A glass light sensor, 76 mm across and 135 ± 3 mm long, must be held behind the window of a crystal can, in the dark, and stay exchangeable with hand tools. From the can's shoulder as datum, the can has an M82x1 neck 16 mm long with a light-sealing O-ring, 83 mm across when free, next to the shoulder; the sensor starts at 18 mm, wrapped in 2 mm foam; a 78.6 mm cup behind it is pushed forward with 100 N by a spring in an M36x1 nut, 28 mm long, whose front face stands at 204 ± 3 mm and which must be locked where it is set. A magnetic shield with an 86.4 mm bore slips over can and housing and is held by two M3 screws in the end face, 23 mm from the axis; in a knock, 1.8 kN pass lengthwise. Five a year, dry.

Everything here is round and threaded, so the housing is turned from 6061-T6 bar. The outside is 86.2 mm, 0.1 mm clear of the shield all round. The bore is 79 mm, in which the cup slides and the foam wrap is squeezed by a quarter.

The mouth is 82.4 mm, which squeezes the light seal by 20%. Behind it come 8 mm of M82x1 thread and a relief for the tool. The wall over the mouth is thinnest, 1.9 mm. Its chamfers leave a seating face 0.9 mm wide, where 1.8 kN makes only 7.6 MPa. The housing seats on the can's shoulder, so that force never passes through the glass.

The sensor's length tolerance sets the rear end. An 18 mm floor carries the M36x1 thread. The nut has 14 mm of engagement at mid-length and at least 11 mm at the limits, and never stands out of the 236 mm housing. An M4 screw from the side locks it, and two M3 threads take the shield.

The model, in CadQuery:

```python
"""Tube housing."""

import math
import cadquery as cq

EDGE = 0.5  # broken edges
LEAD_IN = 1
CLEAR = {3: 3.4, 4: 4.5, 6: 6.6, 8: 9, 10: 11, 12: 13}  # clearance holes
NOSE_Y = -967
NOSE_SPIGOT_L = 46
CRYSTAL_CAN_L = 406
CAN_NECK_D = 82
CAN_NECK_L = 16
TUBE_L = 135
TUBE_L_TOLERANCE = 3  # the glass is sold so much longer or shorter
OPTICAL_PAD_T = 2
HOUSING_D, HOUSING_BORE, HOUSING_FLOOR = 86.2, 79, 18
HOUSING_MOUTH_D, HOUSING_MOUTH_L, HOUSING_THREAD_L, HOUSING_RELIEF_L = 82.4, 5, 8, 3.5
SHIELD_SCREW, SHIELD_SCREW_R, SHIELD_TAP_DEPTH = (3, 8), 23, 10
CUP_L = 50
SPRING_L = 25
SPRING_SEAT = 2
SPRING_NUT_D = 36
SPRING_NUT_PITCH = 1
SPRING_NUT_FLOOR = 6
CUP_STOP = SPRING_NUT_PITCH
LOCK_SCREW, LOCK_SCREW_AT, LOCK_THREAD_L = (4, 8), 6, 12
PAD_T = 15
PAD_SQUEEZE = 3
DISC_T = 24
FRONT_DISC_Y = NOSE_Y + NOSE_SPIGOT_L
PAD_Y = FRONT_DISC_Y + DISC_T
CRYSTAL_Y = PAD_Y + PAD_T - PAD_SQUEEZE
HOUSING_Y = CRYSTAL_Y + CRYSTAL_CAN_L
WINDOW_Y = HOUSING_Y + CAN_NECK_L
TUBE_Y = WINDOW_Y + OPTICAL_PAD_T
TUBE_SOCKET_Y = TUBE_Y + TUBE_L
SPRING_Y = TUBE_SOCKET_Y + CUP_L - SPRING_SEAT
SPRING_NUT_Y = TUBE_SOCKET_Y + CUP_L + CUP_STOP
SPRING_NUT_L = SPRING_Y + SPRING_L + SPRING_NUT_FLOOR - SPRING_NUT_Y
HOUSING_L = SPRING_NUT_Y + SPRING_NUT_L + TUBE_L_TOLERANCE + CUP_STOP - HOUSING_Y


def eased(corners):
    """The points of a turned outline. A third number on a corner chamfers it."""
    points = []
    for k, (r, z, *cut) in enumerate(corners):
        for other in (corners[k - 1], corners[(k + 1) % len(corners)]) if cut else ():
            share = cut[0] / math.dist((r, z), other[:2])
            points.append((r + (other[0] - r) * share, z + (other[1] - z) * share))
        points += [] if cut else [(r, z)]
    return points


HOUSING_THREAD_END, HOUSING_DEPTH = HOUSING_MOUTH_L + HOUSING_THREAD_L, HOUSING_L - HOUSING_FLOOR
HOUSING_STEP = HOUSING_THREAD_END + HOUSING_RELIEF_L
HOUSING_BORE_LINE = [(HOUSING_MOUTH_D / 2, 0, EDGE), (HOUSING_MOUTH_D / 2, HOUSING_STEP), (HOUSING_BORE / 2, HOUSING_STEP, LEAD_IN), (HOUSING_BORE / 2, HOUSING_DEPTH),
                     (SPRING_NUT_D / 2, HOUSING_DEPTH), (SPRING_NUT_D / 2, HOUSING_L, EDGE)]
LOCK_HOLE, LOCK_HOLE_L = (HOUSING_D / 2, 0, HOUSING_DEPTH + LOCK_SCREW_AT), (HOUSING_D - SPRING_NUT_D) / 2
SHIELD_SCREWS = [(0, s * SHIELD_SCREW_R) for s in (1, -1)]

thread = (
    cq.Workplane("XY", origin=(0, 0, HOUSING_MOUTH_L))
    .circle((HOUSING_MOUTH_D + EDGE) / 2)
    .circle(CAN_NECK_D / 2)
    .extrude(HOUSING_THREAD_L)
)

housing = (
    cq.Workplane("XZ")
    .polyline(eased([*HOUSING_BORE_LINE, (HOUSING_D / 2, HOUSING_L, EDGE), (HOUSING_D / 2, 0, EDGE)]))
    .close()
    .revolve(360, (0, 0, 0), (0, 1, 0))
    .union(thread)
    .copyWorkplane(cq.Workplane("XY", origin=(0, 0, HOUSING_L)))
    .pushPoints(SHIELD_SCREWS)
    .hole(SHIELD_SCREW[0], SHIELD_TAP_DEPTH)
    .copyWorkplane(cq.Workplane("YZ", origin=LOCK_HOLE))
    .pushPoints([(0, 0)])
    .cboreHole(LOCK_SCREW[0], CLEAR[LOCK_SCREW[0]], LOCK_HOLE_L - LOCK_THREAD_L, HOUSING_D / 2)
)

result = housing
```
